- Carries motor, two idler gears and crank spindle above a camshaft, and keeps their gears in mesh.
- Datum: front foot screw at the housing's top face; (back, up) in mm. The camshaft lies at (97,-42).
- Feet: M5 from above at (0,0) and (157,0), each with an 8 mm locating sleeve standing 4 high.
- Motor, on the left: (122,46), pilot 22, two M4 on a 36 circle at -30 and 150 degrees. Its face is 5 left of the foot screws.
- Idler studs, M6: (105.8,24.4) and (43.5,16.2).
- Crank bush, 12 outside: (26,51).
- The gears run from 6 right of the foot screws.
- Room: 63 high under the cover, and a 32.5 radius round the motor.
- Loads: 2 N m at the camshaft's 50 mm gear radius gives 40 N a mesh, so up to 80 N on an idler stud.
- 300 a year.

Every gear centre above the camshaft depends on this plate, so all its bores are in one piece, milled from 6061. Two 8 mm sleeves in the feet fix it to the housing, and with it the mesh with the camshaft's gear.

It is 10 mm thick. The feet need that: beside each sleeve 1 mm of metal remains. It also gives the idler studs more than 7 mm of engaged M6 thread to carry their 80 N.

The motor's two screws are countersunk into the right face.

A bar 10 mm high joins the feet. From it the plate rises to 64 mm round the motor, inside the cover's hump, and to 61 mm round the crank bush. Between them its top edge drops to about 40 mm.

The part in OpenSCAD (millimetres):

```openscad
// Drive plate, in the machine's coordinates: x to the right, y back, z up.
// The brief's datum lies at [70, 38, 158].

$fn = 96;
eps = 0.01;

SEAM_Z = 158;
SLEEVE_D = 8;  // locating sleeves round the foot screws
SLEEVE_L = 8;
CAM_AT = [135, 116];
MOTOR_AT = [160, 204];
CRANK_AT = [64, 209];
PINION_TEETH = 20;
WHEEL_TEETH = 100;
MOTOR_IDLER_TEETH = 34;
CRANK_IDLER_TEETH = 58;
DRIVE_PLATE_X = [65, 75];
DRIVE_FEET = [[70, 38], [70, 195]];
MOTOR_CIRCLE = 36;
SHAFT_BUSH_D = 12;

function polar(r, angle, about = [0, 0]) = about + r * [cos(angle), sin(angle)];

function heading(a, b) = atan2(b[1] - a[1], b[0] - a[0]);

// The point at given distances from a and b.
function apex(a, from_a, b, from_b, hand) =
    let (d = norm(b - a))
    polar(from_a, heading(a, b) + hand * acos((from_a^2 + d^2 - from_b^2) / (2 * from_a * d)), a);

MOTOR_IDLER_AT = apex(CAM_AT, (WHEEL_TEETH + MOTOR_IDLER_TEETH) / 2,
                      MOTOR_AT, (PINION_TEETH + MOTOR_IDLER_TEETH) / 2, 1);
CRANK_IDLER_AT = apex(CAM_AT, (WHEEL_TEETH + CRANK_IDLER_TEETH) / 2,
                      CRANK_AT, (PINION_TEETH + CRANK_IDLER_TEETH) / 2, 1);
MOTOR_SCREWS = [for (a = [-30, 150]) polar(MOTOR_CIRCLE / 2, a, MOTOR_AT)];

function xy(p) = [p[0], p[1]];
function unit(v) = v / norm(v);

// The points of a corner rounded to radius r.
function turn(before, p, after, r) =
    let (
        a = unit(before - p),
        b = unit(after - p),
        half = acos(a * b) / 2,
        leg = r / tan(half),
        centre = p + unit(a + b) * r / sin(half),
        start = heading(centre, p + a * leg),
        end = heading(centre, p + b * leg),
        sweep = (end - start + 540) % 360 - 180,
        steps = ceil(abs(sweep) * $fn / 360)
    )
    [for (i = [0 : steps]) polar(r, start + sweep * i / steps, centre)];

// A closed profile through corners [u, v] or [u, v, radius].
module outline(corners) {
    n = len(corners);
    polygon([
        for (i = [0 : n - 1])
            let (here = corners[i])
            each len(here) < 3
                ? [here]
                : turn(xy(corners[(i + n - 1) % n]), xy(here), xy(corners[(i + 1) % n]), here[2])
    ]);
}

module holes(d, places) {
    for (place = places)
        translate(place) circle(d = d);
}

// For ISO 10642.
module countersink(d) {
    translate([0, 0, -1.12 * d])
        cylinder(r1 = 0, r2 = 1.12 * d + eps, h = 1.12 * d + eps);
}

module drive_plate() {
    x0 = DRIVE_PLATE_X[0];
    x1 = DRIVE_PLATE_X[1];
    front = DRIVE_FEET[0][1];
    rear = DRIVE_FEET[1][1];

    difference() {
        translate([x0, 0, 0]) rotate([90, 0, 90])
            linear_extrude(x1 - x0)
                difference() {
                    outline([
                        [front - 6, SEAM_Z], [rear + 6, SEAM_Z], [rear + 6, 168],
                        [187, 168, 3], [187, 222, 16], [136, 222, 6],
                        [124, 198, 8], [84, 196, 8], [74, 219, 7],
                        [54, 219, 8], [47, 168, 3], [front - 6, 168]
                    ]);
                    holes(22, [MOTOR_AT]);
                    holes(4.5, MOTOR_SCREWS);
                    holes(6, [MOTOR_IDLER_AT, CRANK_IDLER_AT]);
                    holes(SHAFT_BUSH_D, [CRANK_AT]);
                }

        for (place = MOTOR_SCREWS)
            translate([x1, place[0], place[1]]) rotate([90, 0, 90])
                countersink(4);

        linear_extrude(300)
            holes(5.5, DRIVE_FEET);
        translate([0, 0, SEAM_Z - eps])
            linear_extrude(SLEEVE_L / 2 + 0.5 + eps)
                holes(SLEEVE_D, DRIVE_FEET);
    }
}

drive_plate();
```
